Each door of an outdoor cabinet turns on three of these upright pins, which a technician must be able to fit and remove from above with hand tools, with the door open. From the top, a pin passes through a fixed leaf 12 mm thick, a gap of 3 mm, the door's knuckle of 12 mm and a second fixed leaf of 12 mm, all with 6.3 mm bores; above the upper leaf the door's skin and side each come within 6 mm of the axis. The knuckle rests on the lower leaf, so the pin carries no weight, but a gust on the open door pushes the top knuckle sideways with about 830 N; the hinges stand in a gutter that rain reaches, and 500 cabinets with six pins each take 3000 a year.

Gravity can hold this pin, because nothing pushes it upward: a head rests on the upper leaf, and no clip or thread is needed. The head is 10 mm across, which leaves 1 mm to the door's skin and side, and 3 mm high.

The leaves and the knuckle stack up to 39 mm. The shank is 42 mm long, and its last 2 mm taper to 4 mm to find the bores, so the full 6 mm diameter still runs right through the lower leaf.

Taken as a beam on the leaves' inner edges, 15 mm apart, the shank bends under 830 N to about 140 MPa (830 x 6 x 9 / 15 = 2990 N mm, over 21.2 mm³). That is below the yield of stainless 303, about 240 MPa.

Paint would rub off in the bores and let the wet gutter rust the pin, hence stainless steel. Grade 303 turns easily from bar; the pins are then tumbled and passivated.

CAD program (FreeCAD, mm):

```python
"""Hinge pin."""

import FreeCAD as App
import Part
from FreeCAD import Vector

HINGE_T = 12
HINGE_PIN = 6
HINGE_PLAY = 3
HINGE_HEAD = 10


def turned(profile):
    """Revolves (radius, height) points about z."""
    points = [Vector(x, 0, z) for x, z in profile]
    face = Part.Face(Part.makePolygon(points + points[:1]))
    return face.revolve(Vector(0, 0, 0), Vector(0, 0, 1), 360)


r, head, length = HINGE_PIN / 2, HINGE_HEAD / 2, 3 * HINGE_T + HINGE_PLAY + 3
pin = turned([(0, -length), (r - 1, -length), (r, 2 - length), (r, 0), (head, 0), (head, 2.5), (head - 0.5, 3), (0, 3)])

result = pin
Part.show(result)
```
